Two upright plates, 20 mm apart inside, form the nose of a racing quadcopter, guard a 19 mm flight camera between them and take the first knock in a crash; 1,000 are needed a year, ideally one piece for both sides. Give positions as (y, z), with y to the rear from the frame's centre and z up from the floor's underside: the plate stands on the 3 mm floor with a mortise of 2.3 x 7.3 mm at y −27.5, passes under a 2 mm roof at z 18 whose front edge is at y −27 here, and must grip a cross brace that fills y −79 to −72.5 and z −1 to 3 and is slotted from the front. M3 standoffs cross at (−32.5, 9), (−33.5, 29) and (−53.8, 35), the middle one fixed in height by another piece, which lies on the roof; the camera has M2 side screws, and the ground is at z −3.

Knocks should bend this plate, not shatter it, so it is routed from 2 mm 7075-T6. It is flat, with no handed feature, and serves both sides.

A jaw reaches 2.1 mm under the brace. The opening is 0.5 mm higher than the brace, so the plate can swing in about the jaw until a 0.8 mm barb drops behind. A push fit would depend on the sheet's thickness; the barb doesn't. The tab then locates the rear end in the floor.

Two places allow for stacked sheet tolerances: the heel stops 0.6 mm below the roof, so the roof clamps the arms and not this plate, and the middle standoff's hole is 4.6 mm long, 1.4 mm more than its width. The three sheets under the roof and the roof itself can stray by 4 x 0.2 = 0.8 mm, and the hole lets the M3 screw move that far up or down; a 4 mm hole would let it move only 0.5 mm. Above the hole, 1.4 mm of the boss is left.

Two slots, 13.5 mm long and 2.2 mm wide, let the camera slide and tilt. A fin rises over it to z 39.7.

The model, in build123d:

```python
"""Side plate. Lies flat: its x is the frame's y, and its y the height."""

from build123d import *

ARM_T = 5
SPACER_T = 5
BRACE_T = 4
BOTTOM_T = 3
SIDE_T = 2
BAY_H = ARM_T + 2 * SPACER_T  # each root stack is one arm and two spacers
TOP_Z = BOTTOM_T + BAY_H
M3_HOLE = 3.2
M2_HOLE = 2.2
CAP_H = 3
FOOT_H = CAP_H  # the frame stands on two screw heads of this height under its floor, and on the hooks of its two side plates
RELIEF_R, DOG_BONE, LEAD_IN_R = 0.8, 0.5, 0.6  # cutter relief in the corners of keys, its offset on a diagonal, and the rounding of their mouths
KEY_PLAY = 0.3  # wherever a slot takes a sheet, whose thickness strays by 0.2
LOWER_POST, UPPER_POST, LINK_FOOT = (-32.5, 9), (-33.5, 29), (-53.8, 35)
POST_BOSS_R, SADDLE_Z = 3.7, 28.7
POST_FILLET, NOSE_Y, NOSE_R, CORNER_R = 2, -85.5, 4, 1.5
HOOK_Y, BRACE_BACK_Y = -79, -72.5  # the front brace's web, which the hook goes round
JAW_L = 1.5
HOOK_ROOM = 0.5
BARB_GAP, BARB_H, BARB_L, BARB_R = 0.6, 0.8, 3, 1  # a push fit can't be held on a sheet's thickness, so a barb behind the web keeps the brace
HEEL_Y, TAB_Y, TAB_L = -20.5, -27.5, 7  # heel and tab between the body's plates
HEEL_ROOM = 0.6  # under the top plate, which has to clamp the arms: a stack of three sheets strays by that much
POST_FLOAT = 1.4  # the upper screw's hole is that much longer than wide: with the screw's 0.2 of play, it can follow those three sheets and the top plate, 0.8 up or down
FIN = [(-46.2, SADDLE_Z, 2), (-52.6, 41.8, 4.2), (-70.8, 28.7, 10), (-74.3, 14.3, 6), (NOSE_Y, 8.3, 3)]
CAGE_WINDOW = [(-36.7, 6.2, 1.2), (-66, 6.2, 1), (-59.7, 12.5, 2), (-45.5, 12.5, 3), (-36.7, 17.3, 1)]
CAMERA_SLOT_Y, CAMERA_SLOT_L, CAMERA_SLOT_Z = -56.3, 13.5, (15.3, 19.8)  # M2 side screws of the flight camera


def outline(corners):
    """A face through corners (x, y, radius)."""
    with BuildSketch(mode=Mode.PRIVATE) as face:
        turn = sum(a[0] * b[1] - a[1] * b[0] for a, b in zip(corners, corners[1:] + corners[:1]))
        Polygon(*[c[:2] for c in (corners if turn > 0 else corners[::-1])], align=None)
        for x, y, r in corners:
            if r:
                fillet(face.vertices().sort_by_distance((x, y, 0))[0], r)
    return face.sketch


back, jaw_z = UPPER_POST[0] + POST_BOSS_R, BOTTOM_T - BRACE_T
tab_front, tab_back = TAB_Y - TAB_L / 2, TAB_Y + TAB_L / 2
throat, roof = HOOK_Y - KEY_PLAY / 2, BOTTOM_T + HOOK_ROOM
jaw_end, barb_y, barb_z = HOOK_Y + JAW_L + LEAD_IN_R, BRACE_BACK_Y + BARB_GAP, BOTTOM_T - BARB_H
hook = [(NOSE_Y, -FOOT_H, NOSE_R), (jaw_end, -FOOT_H, BARB_R), (jaw_end, jaw_z, LEAD_IN_R), (throat, jaw_z, 0), (throat, roof, 0)]
barb = [(barb_y, roof, BARB_R), (barb_y, barb_z, 0), (barb_y + BARB_L / 2, barb_z, CORNER_R), (barb_y + BARB_L, BOTTOM_T, CORNER_R)]
tab = [(tab_front, BOTTOM_T, 0), (tab_front, 0, LEAD_IN_R), (tab_back, 0, LEAD_IN_R), (tab_back, BOTTOM_T, 0)]
heel_z = TOP_Z - HEEL_ROOM
heel = [(HEEL_Y, BOTTOM_T, LEAD_IN_R), (HEEL_Y, heel_z, CORNER_R), (back, heel_z, CORNER_R), (back, UPPER_POST[1], 0), (UPPER_POST[0], SADDLE_Z, 0)]
with BuildPart() as plate:
    with BuildSketch() as side:
        add(outline(FIN + hook + barb + tab + heel))
        with Locations(UPPER_POST):
            Circle(POST_BOSS_R)
        fillet(side.vertices().sort_by_distance((UPPER_POST[0] - POST_BOSS_R, SADDLE_Z, 0))[0], POST_FILLET)
        with Locations((throat + DOG_BONE, roof - DOG_BONE), (throat, jaw_z + RELIEF_R), (tab_front - RELIEF_R, BOTTOM_T), (tab_back + RELIEF_R, BOTTOM_T)):
            Circle(RELIEF_R, mode=Mode.SUBTRACT)
        add(outline(CAGE_WINDOW), mode=Mode.SUBTRACT)
        with Locations(*[(CAMERA_SLOT_Y, z) for z in CAMERA_SLOT_Z]):
            SlotOverall(CAMERA_SLOT_L, M2_HOLE, mode=Mode.SUBTRACT)
        with Locations(UPPER_POST):
            SlotCenterToCenter(POST_FLOAT, M3_HOLE, rotation=90, mode=Mode.SUBTRACT)
    extrude(amount=SIDE_T)
    with Locations(LOWER_POST, LINK_FOOT):
        Hole(M3_HOLE / 2)

result = plate.part
```
